Please cover the propeller nut of a pusher aircraft with a smooth rear cap. The datum is the hub's rear face, on the shaft axis.

An M10 stud stands 17 mm out of that face. Its end has a 1 mm chamfer and is tapped M4, 10 mm deep. A washer 20 mm across and a locking nut take up the first 13.4 mm. The propeller's blades fold back beside the cap when the motor stops, and leave a free radius of about 29 mm at the hub and slightly less just behind it.

The cap turns at 7,500 rpm, so it must run true and must not work loose. It must not press on the hub either, because the nut alone sets the clamping force. Crews take it off to change a propeller, with one hex key. 60 a year.

A half sphere of 26 mm radius covers stud and nut and stays inside the folded blades. Sintered PA12 lets me make it hollow with a back plate in one piece. The wall is 1.2 mm. At 7,500 rpm the rim moves at 20 m/s, which stresses nylon by only about 0.4 MPa.

Location comes from the stud. A 14 mm boss inside the dome has a 10.2 mm bore that slips 2.5 mm over the stud's end. The 1.5 mm of this beyond the stud's chamfer centres the cap. The bore's floor rests on the stud's tip, and the back plate stands 0.3 mm clear of the hub, so the nut's clamping isn't disturbed. The boss ends about 1 mm short of the nut.

One M4 × 12 screw holds it, sunk into the dome on 4 mm of nylon, with 8 mm in the stud's thread. Nylon creeps under the head and the screw's grip fades, so removable thread locker keeps it from backing out. Crews put on fresh locker each time they refit the cap. A 24 mm mouth in the back plate passes washer and nut.

The part in FreeCAD (millimetres):

```python
"""Spinner. A cap over the propeller's nut. Its boss is centred on the stud's tip and screwed to it, and its back plate stands just clear of the hub."""

import FreeCAD as App
import Part
from FreeCAD import Vector

SLIP, RUNNING = 0.3, 0.2  # gap between back plate and hub, and play of the stud in its bore, which is drilled after printing
M4_CLEAR = 4.5
PROP_HUB = (36, 16)
STUD_D = 10
STUD_LENGTH = 33
SPINNER_D, SPINNER_WALL, SPINNER_SEAT, SPINNER_MOUTH = 52, 1.2, 21, 24


def rounds(d, low, high):
    """Boss or pin along z."""
    return Part.makeCylinder(d / 2, high - low, Vector(0, 0, low))


def dome(radius, low):
    """The part of a sphere above low."""
    side = 2 * radius + 2
    above = Part.makeBox(side, side, side, Vector(-side / 2, -side / 2, low))
    return Part.makeSphere(radius).common(above)


r, tip = SPINNER_D / 2, STUD_LENGTH - PROP_HUB[1]
room = dome(r - SPINNER_WALL, SLIP + SPINNER_WALL)
room = room.cut(rounds(STUD_D + 4, tip - 2.5, r))

spinner = dome(r, SLIP).cut(room)
spinner = spinner.cut(rounds(SPINNER_MOUTH, 0, 2 * SPINNER_WALL))  # passes the nut and its washer
spinner = spinner.cut(rounds(STUD_D + RUNNING, 0, tip))
spinner = spinner.cut(rounds(M4_CLEAR, 0, r))
spinner = spinner.cut(rounds(8, SPINNER_SEAT, r))

result = spinner
Part.show(result)
```
